The shaft of a servo motor carries the rotor and drives a coupling or pulley at up to 4,980 rpm, with 9.8 Nm at peak and 400 N of side load at z = 20. Stations are in mm from the mounting face, positive towards the load. The drive end is 16 across to z = 40, with a 5 x 5 key and an M5 end thread; a pulley on its shoulder must clear a pilot 3 high. The front bearing, 20 x 14, spans z = -8 to -22 and must hold the shaft both ways. The rotor core, bored to 22, spans -33 to -90 and carries the torque by its grip alone. The rear bearing, 15 x 11, spans -104.5 to -115.5. An encoder hub with a 10 mm bore seats on the end at -131, clamped by a central M4 screw. 5,000 a year.

Stresses are low: 400 x 35 / 785 = 18 MPa in bending at the front bearing, and about 23 MPa in torsion on the 13 mm circle left under the keyway. C45 is ample, so accuracy decides. The shaft is turned from bar, and every seat is ground between centres in both ends. Plain sinks 5.8 and 4.8 mm across would be too slight for accurate work: they leave a cone only 0.4 mm wide round each thread, open to any burr at its mouth. So these are DIN 332 form D centres, 8.1 mm across at the M5 thread and 6.7 mm at the M4, each with its clearance bore (5.3 and 4.3 mm) ahead of the thread. Their cones are 1.4 and 1.2 mm wide, and the threads begin 4 and 3.2 mm in. The tail's end keeps a ring 0.8 mm wide for the encoder hub to seat on.

The steps fall away from a 26 mm collar, so each part slides on from its own end. The collar is the stop for the front bearing and the core. A groove 1.3 mm wide ahead of the bearing takes a snap ring against a push on the shaft.

Bearing seats are 0.01 mm tight and the core seat 0.03 mm. The tail is 0.02 mm loose for the encoder hub.

The drive shoulder lies at z = 3.7, 0.7 mm clear of the pilot. The keyway is open at the end and 29 mm long, so it stops 7 mm short of the shoulder and its 0.5 mm fillet.

The part in CadQuery (millimetres):

```python
"""Shaft."""

import math
import cadquery as cq

FLANGE_T = 10
PILOT_H = 3
LEAD_IN = 0.5
HOUSING_L = 101.5
JOINT_Z = -FLANGE_T - HOUSING_L
REAR_SEAT_FLOOR = -6
SHAFT_D, SHAFT_OUT, SHAFT_CHAMFER, SHOULDER_R = 16, 40, 0.8, 0.5
STEP_Z = PILOT_H + 0.7  # a pulley on the shoulder clears the pilot
KEY_W, KEY_DEPTH, KEY_L = 5, 3, 29  # DIN 6885 keyway for a 5 x 5 key
END_THREAD, END_THREAD_L, END_SINK, TAIL_SINK = 5, 12, 8.1, 6.7  # DIN 332 D centres: M5 at the drive end, M4 at the tail
END_CLEAR, END_RELIEF, TAIL_CLEAR, TAIL_RELIEF = 5.3, 4, 4.3, 3.2  # their clearance bores keep the threads' burrs off the cones
COLLAR_SHAFT_D, CORE_SEAT_D, REAR_SHOULDER_D, TAIL_D, TAIL_Z, TAIL_THREAD_L = 26, 22, 19, 10, -131, 11
BEARING_GRIP, CORE_GRIP, TAIL_PLAY, PASS_PLAY = 0.01, 0.03, 0.02, 0.1
SHAFT_GROOVE_D = 19
SHAFT_GROOVE_W = 1.3
FRONT_BEARING = (20, 47, 14, 28.6)
FRONT_BEARING_FACE = -8
REAR_BEARING = (15, 35, 11, 21.4)  # 6202-2RS
WAVE_FITTED = 2
FRONT_BEARING_Z = FRONT_BEARING_FACE - FRONT_BEARING[2]
REAR_BEARING_Z = JOINT_Z + REAR_SEAT_FLOOR + WAVE_FITTED
STACK_FRONT = -36
STACK_L = 51
STACK_BACK = STACK_FRONT - STACK_L
BALANCE_T = 3


def slope(angle):
    return math.tan(math.radians(angle))


def turned(corners):
    """Half a section (radius, z), revolved about z."""
    return cq.Workplane("XZ").polyline(corners).close().revolve(360, (0, 0, 0), (0, 1, 0))


def tap_drill(d):
    """Core diameter and pitch of a coarse metric thread."""
    pitch = {2.5: 0.45, 3: 0.5, 4: 0.7, 5: 0.8}[d]
    return d - pitch, pitch


def drill_depth(d, thread):
    return thread + 2.5 * tap_drill(d)[1]


def tapped(d, thread, clear, relief):
    """A blind tapped hole, going down from z = 0 and ending in the drill's point; a relief opens the mouth to the clear diameter."""
    core, depth = tap_drill(d)[0] / 2, drill_depth(d, thread)
    mouth = [(d / 2, -relief - (clear - d) / 2 * slope(20)), (clear / 2, -relief), (clear / 2, 0)]
    return turned([(0, 0), (0, -depth - core * slope(20)), (core, -depth), (core, -thread), (d / 2, -thread), *mouth])


SHAFT_STEPS = [  # diameter, from, to
    (SHAFT_D, SHAFT_OUT, STEP_Z),
    (FRONT_BEARING[0] - PASS_PLAY, STEP_Z, FRONT_BEARING_FACE + 3),
    (FRONT_BEARING[0] + BEARING_GRIP, FRONT_BEARING_FACE + 3, FRONT_BEARING_Z),
    (COLLAR_SHAFT_D, FRONT_BEARING_Z, STACK_FRONT + BALANCE_T),
    (CORE_SEAT_D + CORE_GRIP, STACK_FRONT + BALANCE_T, STACK_BACK - BALANCE_T - LEAD_IN),
    (REAR_SHOULDER_D, STACK_BACK - BALANCE_T - LEAD_IN, REAR_BEARING_Z + REAR_BEARING[2]),
    (REAR_BEARING[0] + BEARING_GRIP, REAR_BEARING_Z + REAR_BEARING[2], REAR_BEARING_Z - 1),
    (TAIL_D - TAIL_PLAY, REAR_BEARING_Z - 1, TAIL_Z)]


def shaft_section(steps):
    """(radius, z) from a free end up the steps, each with a lead-in."""
    points = []
    for k, (d, start, end) in enumerate(steps):
        rise = (d - steps[k - 1][0]) / 2 if k else math.inf
        edge = min(LEAD_IN if k else SHAFT_CHAMFER, rise)
        if edge < rise:
            points.append((d / 2 - edge, start))
        points += [(d / 2, start + math.copysign(edge, end - start)), (d / 2, end)]
    return points


DRIVE_STEPS, TAIL_STEPS = SHAFT_STEPS[:4], [(d, end, start) for d, start, end in SHAFT_STEPS[:2:-1]]

shaft = turned([(0, TAIL_Z), *shaft_section(TAIL_STEPS)[:-1], *shaft_section(DRIVE_STEPS)[-2::-1], (0, SHAFT_OUT)])
shaft = (
    shaft.edges()
    .filter(lambda e: e.geomType() == "CIRCLE" and abs(e.Center().z - STEP_Z) < 0.1 and abs(e.radius() - SHAFT_D / 2) < 0.01)
    .fillet(SHOULDER_R)
)

keyway = (
    cq.Workplane("XZ", origin=(0, SHAFT_D / 2, SHAFT_OUT))
    .slot2D(2 * KEY_L, KEY_W, 90)
    .extrude(KEY_DEPTH)
)
groove = (
    cq.Workplane("XY", origin=(0, 0, FRONT_BEARING_FACE))
    .circle(COLLAR_SHAFT_D / 2)
    .circle(SHAFT_GROOVE_D / 2)
    .extrude(SHAFT_GROOVE_W)
)
shaft = shaft.cut(keyway).cut(groove)

end_hole = tapped(END_THREAD, END_THREAD_L, END_CLEAR, END_RELIEF).translate((0, 0, SHAFT_OUT))
tail_hole = (
    tapped(4, TAIL_THREAD_L, TAIL_CLEAR, TAIL_RELIEF)
    .rotate((0, 0, 0), (1, 0, 0), 180)
    .translate((0, 0, TAIL_Z))
)
shaft = shaft.cut(end_hole).cut(tail_hole)

for end, way, sink in ((SHAFT_OUT, -1, END_SINK), (TAIL_Z, 1, TAIL_SINK)):  # centres for grinding
    shaft = shaft.cut(turned([(0, end), (0, end + way * sink / 2 / slope(30)), (sink / 2, end)]))

result = shaft
```
